Overload protection in a 10 A breaker rests on this piece, which the load current heats until its free end lifts a trip lever. It is fixed to the top of a level steel leg, 8 mm wide with 13.7 mm of flat; measured forward from the leg's front end and up from its top, a braid brings the current in from below at 17.7 mm, and the lever's underside waits at 24 mm, 3.1 mm up, and should be met after 0.8 mm of free way. The end must be able to rise less than 1.85 mm at 11.3 A and more than 2.1 mm at 14.5 A, push with up to 2.2 N, and cost about 0.7 W at 10 A; a rib stands 3 mm to one side of its middle, the front wall is at 29.9 mm, the unit is set at 30 °C, and 1,000,000 are made a year.

Heating and moving are one job here: the strip carries the current itself, so it needs no separate heater. I stamp it from bimetal of grade TB20110, 5 x 0.8 mm, with the active layer below so that the end rises.

Its resistivity is about 1.1 µΩ m. From braid to weld that gives 1.1 x 23.2 / 4 = 6.4 mΩ, or 0.64 W at 10 A. The width leaves 0.5 mm to the rib.

The foot, 3.5 mm long, is welded well back on the leg. A joggle then lifts the strip by 1.5 mm. Without it, 5.5 mm more of the strip would lie on the steel, which would draw off both current and heat. The joggle also brings the upper face to 2.3 mm, which leaves the 0.8 mm of free way.

The straight arm is 27 mm long, because rise grows with the square of length. At 2.2 N the root sees 2.2 x 29.4 / 0.53 = 122 MPa. The rise at each current has to be tested.

The model, in build123d:

```python
"""Bimetal. Grade TB20110, the active layer downward: its tip rises about 2 mm at 13 A.

Drawn in side view, forward toward -X and up toward +Y: the steel leg's front end is at X = -35.3, its top at Y = -20.8.
"""

from build123d import *

STRIP_R = 1
BIMETAL_PATH, BIMETAL_T, BIMETAL_W = [(-26.3, -20.4), (-29.8, -20.4), (-33, -18.9), (-60, -18.9)], 0.8, 5


def band(path, thickness, radius):
    """The section of a strip bent along a centre line, with that inside radius."""
    with BuildSketch() as sketch:
        with BuildLine():
            FilletPolyline(*path, radius=radius + thickness / 2)
        trace(line_width=thickness)
    return sketch.face()


path = BIMETAL_PATH
thickness = BIMETAL_T
radius = STRIP_R
width = BIMETAL_W

with BuildPart() as piece:
    extrude(band(path, thickness, radius), width / 2, both=True)

result = piece.part
```
